Needed 20,000 times a year, this bracket holds the camera and video antenna of a small quadcopter above its circuit board. Its datum is the plane of four post tops, 18.4 mm from the centre on both axes (nose toward -y), each taking a 1.2 mm screw; solder tails reach up to that plane near x = ±12.5, y = ±6.3 mm, the board's face with its other parts and the camera's soldered wires lies 1.3 mm below the plane, and a cover's ears rest 1 mm above it on the side posts. The lens's front centre is at y = -17.6, z = 15.6 mm, looking 25 degrees up; behind the front lie an 8 mm round neck from 4.4 to 7 mm, a 9.4 mm square block to 11.4 mm and circuit boards up to 15 mm wide and 12.5 mm high, ending at 14.6 mm, with a 6 mm wide plug, 2.8 mm above the lens's axis, reaching back to 20.9 mm, while the antenna's 3.8 mm body passes y = 13.9, z = 4 mm, rising 4 degrees rearward and leaning 14 degrees to +x. Crashes put 41 N on the lens, rotors shake it at up to 633 Hz, and both units must go in without tools.

Tool-free fitting calls for snaps, and the crash load for a tough plastic, so the mount is injection moulded in nylon.

A tilted fork, 1.4 mm thick, takes the camera's round neck from above. Two barbs narrow its mouth to 6.9 mm, so the 8 mm neck snaps past them. Cheeks about 9.5 mm apart keep the square block upright.

The fork alone would leave a blow on the lens to the snap. Two 1.25 mm webs therefore back the circuit boards to 3.5 mm above the lens's axis. A cross beam up to 10.4 mm high, a spine and two braces spread the load to eyes on all four posts. The first resonance is estimated at 590 to 980 Hz, so full rotor speed may excite it; that needs testing.

At the tail, two barbed jaws hold the antenna. Windows under all the barbs let the mould's core form them, so nothing is stripped off by force. Between the eyes the underside is relieved by 0.9 mm, which leaves 2.2 mm over the board's face for its parts and the camera's wires; the solder tails stand beside the mount.

The model, in FreeCAD:

```python
"""Camera mount."""

import math

import FreeCAD as App
import Part
from FreeCAD import Vector

ARM = 26.5  # motor axes from the centre, in x and y
BOARD_PATTERN = 26
POST_R = BOARD_PATTERN / math.sqrt(2)
POSTS = {"front": (0, -POST_R), "rear": (0, POST_R), "left": (POST_R, 0), "right": (-POST_R, 0)}
SCREW_CLEAR = 1.6
BOSS_Z = 12.8
BOARD_T = 1
GROMMET_LIP = 1.3
BOARD_Z = BOSS_Z + GROMMET_LIP
EYE_Z = BOARD_Z + BOARD_T + GROMMET_LIP
CAMERA_TILT, LENS_AT = 25, (0, -17.6, 32)
CAMERA = App.Placement(Vector(*LENS_AT), App.Rotation(Vector(1, 0, 0), 90 - CAMERA_TILT))
HOLDER_D = 8
HOLDER_W = 9.4
HOLDER_STEP = 7
HOLDER_BACK = 11.4
VTX_BOARD = (15, 12.5)
PCB_T = 0.8
VTX_GAP = 1.6
VTX_FRONT = HOLDER_BACK + PCB_T + VTX_GAP
VTX_BACK = VTX_FRONT + PCB_T
BALUN_D = 3.8
ANTENNA_RISE, ANTENNA_SWING = 4, 14  # its clip lets it lean left only so far that it stays outside the propeller's disc
EYE_D, EYE_T, RELIEF = 4.8, 1, 0.9  # between the eyes it stands clear of the board's parts
FORK_T, FORK_TOP, FORK_BARB, SNAP_GRIP = 1.4, 3.6, 0.55, 0.04
TOWER = [(3.4, -15.4), (6, -12.9), (6, -7.9)]  # half of its plan
CHEEK_Y, CHEEK_LEAN = -9.4, 4  # the cheeks' back edge, on which the mould shuts
WEB_T, BACKSTOP_TOP, BACKSTOP_HEEL = 1.25, 3.5, 1.2
BEAM_Y, BEAM = -1.2, [(5.2, 3.9), (5.2, 10.4), (7, 10.4), (12.6, 4), (14.4, EYE_T)]  # half of the cross beam's upper edge
BRACE, BRACE_H, TIE_Y = [(5.4, -10.4), (13.2, -1.6)], 3.5, -9.1
SIDE_TAB = [(11.6, -0.3), (11.6, -EYE_D / 2)]
CLIP_Y, CLIP_L, CLIP_WALL, CLIP_H, CLIP_BARB, BARB_L = 13.9, 4.2, 0.85, 6, 0.35, 2
CLIP_AXIS, CLIP_ALONG = 4, 3.4  # the antenna's height in the clip, and its root before the clip's middle
CLIP = App.Placement(Vector(0, CLIP_Y, 0), App.Rotation(Vector(0, 0, 1), -ANTENNA_SWING))
CLIP_BED = App.Placement(Vector(0, 0, CLIP_AXIS), App.Rotation(Vector(1, 0, 0), ANTENNA_RISE - 90))  # its y points down
SIGHT = App.Placement(CAMERA.Base - Vector(0, 0, EYE_Z), CAMERA.Rotation)  # the camera, as the mount sees it
BARB_UP = math.sqrt((HOLDER_D / 2) ** 2 - (HOLDER_D / 2 - FORK_BARB) ** 2)  # where the barbs meet the holder and the balun, over their axes
CLIP_BARB_UP = math.sqrt((BALUN_D / 2) ** 2 - (BALUN_D / 2 - CLIP_BARB) ** 2)
XY = App.Placement()
XZ = App.Placement(Vector(), App.Rotation(Vector(1, 0, 0), 90))
YZ = App.Placement(Vector(), App.Rotation(Vector(1, 1, 1), 120))


def both_sides(half):
    """A closed outline from its half at +x."""
    return [*half, *((-p[0], *p[1:]) for p in reversed(half))]


def prism(plane, points, start, end, through=None):
    """An outline on a plane, extruded from start to end along its normal; an arc through a point can close it."""
    corners = [Vector(x, y, start) for x, y in points]
    if through:
        closing = Part.Arc(corners[-1], Vector(through[0], through[1], start), corners[0])
    else:
        closing = Part.LineSegment(corners[-1], corners[0])
    wire = Part.Wire(Part.makePolygon(corners).Edges + [closing.toShape()])
    return Part.Face(wire).extrude(Vector(0, 0, end - start)).transformed(plane.toMatrix())


def tapered(points, height, taper=0.6, radius=0):
    """A convex outline, extruded upwards with draft; the radius rounds its corners in front of the cheeks' back edge."""
    corners = [Vector(*p) for p in points]
    count = len(corners)
    sections = []
    for z in (0, height):
        inset = z * math.tan(math.radians(taper))
        path = []
        for i, corner in enumerate(corners):
            a = (corners[i - 1] - corner).normalize()
            b = (corners[(i + 1) % count] - corner).normalize()
            half = a.getAngle(b) / 2
            inward = (a + b).normalize()
            tip = corner + inward * (inset / math.sin(half)) + Vector(0, 0, z)
            if radius and corner.y < CHEEK_Y:
                r = radius - inset
                reach = r / math.tan(half)
                path.append((tip + a * reach, tip + inward * (r / math.sin(half) - r), tip + b * reach))
            else:
                path.append((tip,))
        edges = []
        for i, p in enumerate(path):
            if len(p) == 3:
                edges.append(Part.Arc(*p).toShape())
            edges.append(Part.LineSegment(p[-1], path[(i + 1) % count][0]).toShape())
        sections.append(Part.Wire(edges))
    return Part.makeLoft(sections, True, True)


def sighted(up, back):
    """A point of the camera, seen from the side of the mount."""
    point = SIGHT.multVec(Vector(0, up, -back))
    return point.y, point.z


def backstop():
    """A web from the left cheek: the transmitter's lower edge stands on it, and it backs both boards, in line with their headers, to above the lens's axis."""
    foot, top = sighted(-VTX_BOARD[1] / 2, VTX_BACK), sighted(BACKSTOP_TOP + 0.8, VTX_BACK + 0.4)
    ledge = sighted(-VTX_BOARD[1] / 2, HOLDER_BACK)
    outer = TOWER[-1][0]
    web = tapered([(outer - WEB_T, -ARM / 2), (outer, -ARM / 2), (outer, ARM / 2), (outer - WEB_T, ARM / 2)], 18)
    side = [(ledge[0] - 0.6, 0), (BACKSTOP_HEEL, 0), (BACKSTOP_HEEL, BEAM[0][1]), (top[0] + 1, top[1]), top, sighted(BACKSTOP_TOP, VTX_BACK), foot, ledge, (ledge[0] - 0.6, ledge[1])]
    return web.common(prism(YZ, side, 0, POST_R))


def antenna_clip():
    """Two jaws on a bed for the antenna's balun, each with a barb."""
    r, mouth = BALUN_D / 2 - SNAP_GRIP / 2, BALUN_D / 2 - CLIP_BARB
    width = BALUN_D / 2 + CLIP_WALL
    clip = tapered(both_sides([(width, -CLIP_L / 2), (width, CLIP_L / 2)]), CLIP_H)
    clip = clip.cut(prism(CLIP_BED, both_sides([(r, 0), (r + 0.04, -CLIP_H)]), -CLIP_L, CLIP_L, through=(0, r)))
    barb = [(r + 0.2, 0.6 - CLIP_BARB_UP), (mouth, -CLIP_BARB_UP), (mouth, -CLIP_BARB_UP - 0.2), (r + 0.2, -CLIP_BARB_UP - 0.8)]
    barbs = [prism(CLIP_BED, [(side * x, y) for x, y in barb], -BARB_L / 2, BARB_L / 2) for side in (1, -1)]
    clip = clip.fuse(barbs).removeSplitter()
    return clip.transformed(CLIP.toMatrix())


def clip_window():
    """The room under the clip's barbs, which the mould's core fills."""
    top = CLIP_AXIS + CLIP_BARB_UP
    window = prism(XZ, both_sides([(BALUN_D / 2 + 0.06, 0), (BALUN_D / 2 + 0.02, top - 0.4), (BALUN_D / 2 - CLIP_BARB - 0.1, top + 0.15)]), -CLIP_L, CLIP_L)
    window = window.common(prism(YZ, both_sides([(BARB_L / 2 + 0.45, 0), (BARB_L / 2 + 0.15, top + 0.15)]), -BALUN_D, BALUN_D))
    return window.transformed(CLIP.toMatrix())


def fork_window():
    """The room under the fork's barbs, which the mould's core fills: its steel comes up behind the fork's seat."""
    r, mouth = HOLDER_D / 2, HOLDER_D / 2 - FORK_BARB
    window = prism(SIGHT, both_sides([(r + 0.15, -ARM), (r + 0.02, BARB_UP - 0.55), (mouth - 0.1, BARB_UP + 0.14)]), -ARM, 0)
    front, up = sighted(BARB_UP - 0.55, HOLDER_STEP - FORK_T)
    window = window.common(prism(YZ, [(front - 0.9, 0), (0, 0), (0, up + 2), (front, up + 2)], -POST_R, POST_R))
    return window.common(mount_back())


def make_braces():
    """Braces from the tower's corners to the side eyes, and across under the camera's boards."""
    root, toe = (Vector(*p) for p in BRACE)
    along = (toe - root).normalize()
    across = Vector(-along.y, along.x, 0)
    sections = []
    for z in (0, BRACE_H):
        r = WEB_T / 2 - z * math.tan(math.radians(0.6))
        start, end = root + Vector(0, 0, z), toe + Vector(0, 0, z)
        sections.append(Part.Wire([
            Part.LineSegment(start - across * r, end - across * r).toShape(),
            Part.Arc(end - across * r, end + along * r, end + across * r).toShape(),
            Part.LineSegment(end + across * r, start + across * r).toShape(),
            Part.LineSegment(start + across * r, start - across * r).toShape(),
        ]))
    brace = Part.makeLoft(sections, True, True)
    tie_end = TOWER[-1][0] - WEB_T / 2
    tie = tapered(both_sides([(tie_end, TIE_Y - WEB_T / 2), (tie_end, TIE_Y + WEB_T / 2)]), BRACE_H)
    braces = brace.fuse([brace.mirror(Vector(), Vector(1, 0, 0)), tie])
    return braces.common(prism(XZ, both_sides([(BEAM[-1][0], 0), *BEAM[::-1]]), -POST_R, POST_R))


def make_camera_mount():
    """A tower whose tilted fork holds the lens holder against two backstops; a cross beam and a spine carry these to the side and rear screws."""
    beam = tapered(both_sides([(POST_R, BEAM_Y - WEB_T / 2), (POST_R, BEAM_Y + WEB_T / 2)]), BEAM[1][1])
    beam = beam.common(prism(XZ, both_sides([(BEAM[-1][0], 0), *BEAM[::-1]]), -POST_R, POST_R))

    spine = tapered(both_sides([(WEB_T / 2, -POST_R), (WEB_T / 2, POST_R)]), BEAM[0][1])
    end = CLIP_Y - CLIP_L / 2 + 0.3
    spine = spine.common(prism(YZ, [(BEAM_Y, 0), (end, 0), (end, RELIEF + 1), (CLIP_Y - CLIP_ALONG - 1, RELIEF + 1.4), (BEAM_Y, BEAM[0][1] - 0.2)], -WEB_T, WEB_T))

    mount = tapered(both_sides(TOWER), 18, radius=1.2)
    mount = mount.common(prism(SIGHT, both_sides([(ARM, -ARM), (ARM, FORK_TOP)]), -ARM, FORK_T - HOLDER_STEP))
    mount = mount.common(mount_back())
    web = backstop()
    mount = mount.fuse([web, web.mirror(Vector(), Vector(1, 0, 0)), make_braces()]).removeSplitter()
    mount = mount.cut(mount_pocket())

    # the holder snaps past the two barbs
    r, mouth = (HOLDER_D - SNAP_GRIP) / 2, HOLDER_D / 2 - FORK_BARB
    seat = both_sides([(r, 0), (r, BARB_UP - 0.55), (mouth, BARB_UP), (mouth, BARB_UP + 0.3), (mouth + 0.6, FORK_TOP + 0.1)])
    mount = mount.cut(prism(SIGHT, seat, -HOLDER_STEP, 0, through=(0, -r)))
    mount = mount.cut(fork_window())
    mount = mount.fuse([beam, spine, antenna_clip()]).removeSplitter()

    relief_y = POST_R - EYE_D / 2 - 1.4
    mount = mount.cut(tapered(both_sides([(SIDE_TAB[0][0], -relief_y), (SIDE_TAB[0][0], relief_y)]), RELIEF, taper=45))

    # the eyes and their tabs
    eye_r = EYE_D / 2
    top = Vector(POST_R, eye_r, 0)
    edge = (Vector(*SIDE_TAB[0]) - top).normalize()
    neck = top - edge * (2 * eye_r * edge.y)  # where the tab's slanting edge leaves the eye
    side = prism(XY, [(neck.x, neck.y), *SIDE_TAB, (POST_R, -eye_r)], 0, EYE_T, through=(POST_R + eye_r, 0))
    front = prism(XY, both_sides([(eye_r, -POST_R), (eye_r, TOWER[0][1] + 0.6)]), 0, EYE_T, through=(0, -POST_R - eye_r))
    rear = prism(XY, both_sides([(eye_r, POST_R), (eye_r, CLIP_Y + BARB_L / 2 - 0.2)]), 0, EYE_T, through=(0, POST_R + eye_r))
    mount = mount.fuse([side, side.mirror(Vector(), Vector(1, 0, 0)), front, rear]).removeSplitter()

    mount = mount.cut(clip_window())
    for x, y in POSTS.values():
        mount = mount.cut(Part.makeCylinder(SCREW_CLEAR / 2, 4 * EYE_T, Vector(x, y, -2 * EYE_T)))
    return mount.removeSplitter()


def mount_back():
    """The room in front of the cheeks' leaning back edge."""
    plane = App.Placement(Vector(0, CHEEK_Y, 0), App.Rotation(Vector(1, 0, 0), CHEEK_LEAN - 90))
    return prism(plane, both_sides([(ARM, -ARM), (ARM, ARM)]), -ARM, 0)


def mount_pocket():
    """The room behind the fork, between the cheeks that keep the camera upright."""
    plan = both_sides([(TOWER[0][0] - 0.5, TOWER[0][1] + 1.2), (HOLDER_W / 2 + 0.2, TOWER[1][1] + 0.6), (HOLDER_W / 2 + 0.2, -7)])
    pocket = tapered(plan, 18, radius=0.7)
    pocket = pocket.common(prism(SIGHT, both_sides([(ARM, -ARM), (ARM, ARM)]), -ARM, -HOLDER_STEP))
    return pocket.common(mount_back())


result = make_camera_mount()
Part.show(result)
```
